This carriage moves a gauging head up and down by 100 mm. In mm: x along the travel from the carriage's middle, y across, z out from the rail seats.

- Guide blocks: one on each rail at y ±30, tops at z 13, M3 on 20 × 20.
- Belt and anchor run inside y ±16, up to z 22. The anchor takes M4 screws from the front at x 15, y −3.5 and 6.5.
- Housing walls: inner faces y ±44.5, tops z 40. A fixed cover, y ±38, fills z 48 to 51.
- Head plate: back at z 54, M4 at x ±25, y ±44; 4 mm dowels at x 0, y ±44.
- Rubber buffers: M4 studs, both ends, y 30, z 22.

The head weighs 2.7 kg, its spindle axis is at z 109, and it twists with 2.5 N m about that axis. It accelerates at 5 m/s². Dry, indoors. Make 300 a year.

The head is outside a fixed cover and the rails are inside, so the carriage has to reach round both edges of that cover. I mill it from one block of 6061: a bolted bracket would add joints exactly where the gauge must stay true.

The floor lies on the guide blocks from z 13 to 27, with a 33 mm tunnel for the belt. From its edges two walls, 4.5 mm thick, rise inside the housing, then step outward above the housing's walls to give lands 10 mm wide. Walls and lands clear the housing and the cover's edges by 1 mm.

The walls look thin, but the head plate ties them together. The 2.5 N m twist becomes 2,500 / 88 = 28 N, pushing on one wall and pulling on the other. The channels over the outer block screws cut through each wall twice, 9 mm wide. That leaves 52 of its 70 mm, and 28 / (52 × 4.5) = 0.12 MPa is very little for 6061.

The carriage is 70 mm long. The lands have blind M4 threads and reamed seats for the two dowels. The anchor's screws are countersunk. The buffers' M4 threads are tapped in a jig, and the piece is anodised.

CAD program (CadQuery, mm):

```python
"""Z carriage."""

import cadquery as cq

WALL = 3
GUIDE_HEIGHT, GUIDE_HOLES, THREAD_DEPTH, GUIDE_OFFSET = 13, (20, 20), 3.5, 30  # MGN12H
CARRIAGE_L, ANCHOR = 70, 15
CARRIAGE_TOP, TUNNEL_W, TUNNEL_TOP, BUFFER_Z = 27, 33, 22, 22
ANCHOR_SCREWS = (-3.5, 6.5)
DOWEL_PRESS = 0.03
Z_W = 95
Z_WALL_TOP = 40
Z_WING, Z_WING_TOP, Z_WING_SCREWS = (39, 49), 54, (50, 88)
PITCH = {4: 0.7}
CLEAR = {3: 3.4, 4: 4.5}
COUNTERBORE = {3: 6}
SUNK_HEAD = 2.24
SCREW_L = 16


def grid(dx, dy, x=0, y=0):
    """The four corners of a hole pattern."""
    return [(x + i * dx / 2, y + j * dy / 2) for i, j in ((-1, -1), (1, -1), (1, 1), (-1, 1))]


def pair(spacing, middle=0):
    return middle - spacing / 2, middle + spacing / 2


def tapped(body, plane, d, points, depth):
    """A blind thread at its major diameter. It is drilled three pitches further."""
    body = body.copyWorkplane(plane).pushPoints(points).hole(d, depth)
    return body.copyWorkplane(plane).pushPoints(points).hole(d - PITCH[d], depth + 3 * PITCH[d])


def dowelled(body, plane, d, points, depth):
    """A blind seat for a dowel that goes so deep: reamed 1 deeper, and drilled a little further."""
    body = body.copyWorkplane(plane).pushPoints(points).hole(d, depth + 1)
    return body.copyWorkplane(plane).pushPoints(points).hole(round(d - 0.2, 1), depth + 1.6)


inside = Z_W / 2 - WALL - 1
block_screws = [p for y in pair(2 * GUIDE_OFFSET) for p in grid(*GUIDE_HOLES, 0, y)]
head_sink = CARRIAGE_TOP - GUIDE_HEIGHT - SCREW_L + THREAD_DEPTH - 0.5

floor = cq.Workplane("XY", origin=(0, 0, CARRIAGE_TOP))
wing = cq.Workplane("XY", origin=(0, 0, Z_WING_TOP))

# The section across the carriage, with the belt tunnel below and a wing on each side
half = [
    (TUNNEL_W / 2, TUNNEL_TOP),
    (TUNNEL_W / 2, GUIDE_HEIGHT),
    (inside, GUIDE_HEIGHT),
    (inside, Z_WALL_TOP + 1),
    (Z_WING[1], Z_WALL_TOP + 1),
    (Z_WING[1], Z_WING_TOP),
    (Z_WING[0], Z_WING_TOP),
    (Z_WING[0], CARRIAGE_TOP),
]
carriage = (
    cq.Workplane("YZ")
    .polyline(half + [(-y, z) for y, z in reversed(half)])
    .close()
    .extrude(CARRIAGE_L / 2, both=True)
)

# The holes for guide blocks, belt anchor and buffers
carriage = (
    carriage.copyWorkplane(floor)
    .pushPoints(block_screws)
    .circle(9 / 2)
    .cutBlind(Z_WING_TOP)  # room for the screw heads and the key; over the outer screws it cuts through the walls
    .copyWorkplane(floor)
    .pushPoints(block_screws)
    .cboreHole(CLEAR[3], COUNTERBORE[3], head_sink)
    .copyWorkplane(floor)
    .pushPoints([(ANCHOR, y) for y in ANCHOR_SCREWS])
    .cskHole(CLEAR[4], SUNK_HEAD * 4, 90)
)
for end in (-1, 1):
    seat = cq.Workplane(
        cq.Plane(origin=(end * CARRIAGE_L / 2, GUIDE_OFFSET, BUFFER_Z), xDir=(0, 1, 0), normal=(end, 0, 0))
    )
    carriage = tapped(carriage, seat, 4, [(0, 0)], 10)

# The screws and dowels in the wings
carriage = tapped(carriage, wing, 4, grid(*Z_WING_SCREWS), 8)
carriage = dowelled(carriage, wing, 4 - DOWEL_PRESS, [(0, y) for y in pair(Z_WING_SCREWS[1])], 6)

result = carriage
```
